- The link carries the knee servo's push and pull from a crank to the shin of a walking robot.
- Datum: crank pivot; x toward the shin pivot, 62 mm away.
- Each pivot has a flanged bearing, 5 × 13 × 4 mm, with a flange 15 × 1 mm. Posts hold its inner ring on both sides.
- The shin's bearing sits 0.66 mm to one side of the crank's, along the axes.
- The link must not slide off the bearings either way.
- With the knee fully bent, a corner of the servo's case reaches 2.8 mm past the line between the pivots, about 30 mm from the crank. The side it comes from stays clear; the other side is free.
- Load: 88 N in mid-travel and 240 N at both ends, pull and push.
- It is seen from outside, among blue pieces.
- Two a year.

The servo's corner crosses the line of pull, so the link has to bow round it, and the bow turns pull into bending. At the bow the link is about 8.7 mm wide and its middle lies 8.7 mm off the line. With 240 N that gives 10 MPa of pull and 240 × 8.7 / (2.66 × 8.7² / 6) = 62 MPa of bending. An ABS print could not take that; 6061-T6 does, at about a quarter of its yield strength.

The lower edge's corner at the bow lies at y = 5.4 mm. At 4.9 mm the edge would pass the servo's corner at only 0.24 mm. Printed mounts can be a few tenths out, so link and case could then touch with the knee fully bent. The 5.4 mm leaves a gap of 0.65 mm and 1.8 mm of metal round the bores; pull and bending together come to 73 MPa instead of 65, still about a quarter of yield.

A flat outline in small numbers suits the laser. Aluminium sheet comes 2.5 or 3 mm thick, so the blank is cut from 3 mm sheet and milled on one face to the 2.66 mm worked out below. The bearing bores need a press fit, so they are drilled and reamed afterwards in a jig.

The bearings go in from opposite faces, and one flange holds the link from each side. With 4 mm bearings, 1 mm flanges and the 0.66 mm offset, the plate must be 4 + 0.66 − 2 = 2.66 mm thick. At least 1.8 mm of metal remains round each bore. Tumbling breaks the edges, and blue paint matches the neighbours. The bores and the faces under the flanges are masked, as paint there would spoil the press fit and the 2.66 mm.

CAD program (FreeCAD, mm):

```python
"""Knee link. From the crank at the origin to the shin along +x, bowed toward +y round the knee servo. One flange holds it from each side."""

import math

import FreeCAD as App
import Part
from FreeCAD import Vector

Z = Vector(0, 0, 1)
LEAD_IN = 0.3
METAL_PRESS = 0.01
BEARING = {  # bore, inner ring, outside, width
    "623": (3, 5.2, 10, 4), "683": (3, 4.3, 7, 3), "695": (5, 7.6, 13, 4), "6705": (25, 27.4, 32, 4),
    "6804": (20, 23.8, 32, 7), "F695": (5, 7.6, 13, 4), "MR117": (7, 8.2, 11, 2.5),
}
KNEE_LINK, LINK_T, LINK_EYE, LINK_BOW = 62, 2.66, 8.7, 34


def outline(corners):
    """A face through corners (x, y, radius)."""
    points = [Vector(x, y, 0) for x, y, r in corners]
    arcs = []
    for i, (x, y, r) in enumerate(corners):
        p = points[i]
        u = (points[i - 1] - p).normalize()
        v = (points[(i + 1) % len(points)] - p).normalize()
        half = u.getAngle(v) / 2
        reach = r / math.tan(half)
        middle = p + (u + v).normalize() * (r / math.sin(half) - r)
        arcs.append((p + u * reach, middle, p + v * reach))
    edges = []
    for i, (start, middle, end) in enumerate(arcs):
        edges.append(Part.LineSegment(arcs[i - 1][2], start).toShape())
        edges.append(Part.Arc(start, middle, end).toShape())
    return Part.Face(Part.Wire(edges))


def bore(shape, out, at, d, depth):
    """A flared hole in the face that looks along out."""
    shape = shape.cut(Part.makeCylinder(d / 2, depth, at, -out))
    return shape.cut(Part.makeCone(d / 2 + LEAD_IN, d / 2, LEAD_IN, at, -out))


LINK_OUTLINE = [(-LINK_EYE, 7.8, 8.5), (LINK_BOW, 13.2, 20), (KNEE_LINK + LINK_EYE, 7.6, 8.5), (KNEE_LINK + LINK_EYE, -14, 8.5), (LINK_BOW, 5.4, 10), (-LINK_EYE, -12.8, 8.5)]
LINK_BORE, LINK_MOUTHS = BEARING["F695"][2] - METAL_PRESS, [(0, LINK_T, 1), (KNEE_LINK, 0, -1)]  # each bore's place, the face under its flange, and the way that face looks

link = outline(LINK_OUTLINE).extrude(Z * LINK_T)
for x, face, s in LINK_MOUTHS:
    link = bore(link, Z * s, Vector(x, 0, face), LINK_BORE, LINK_T)

result = link
Part.show(result)
```
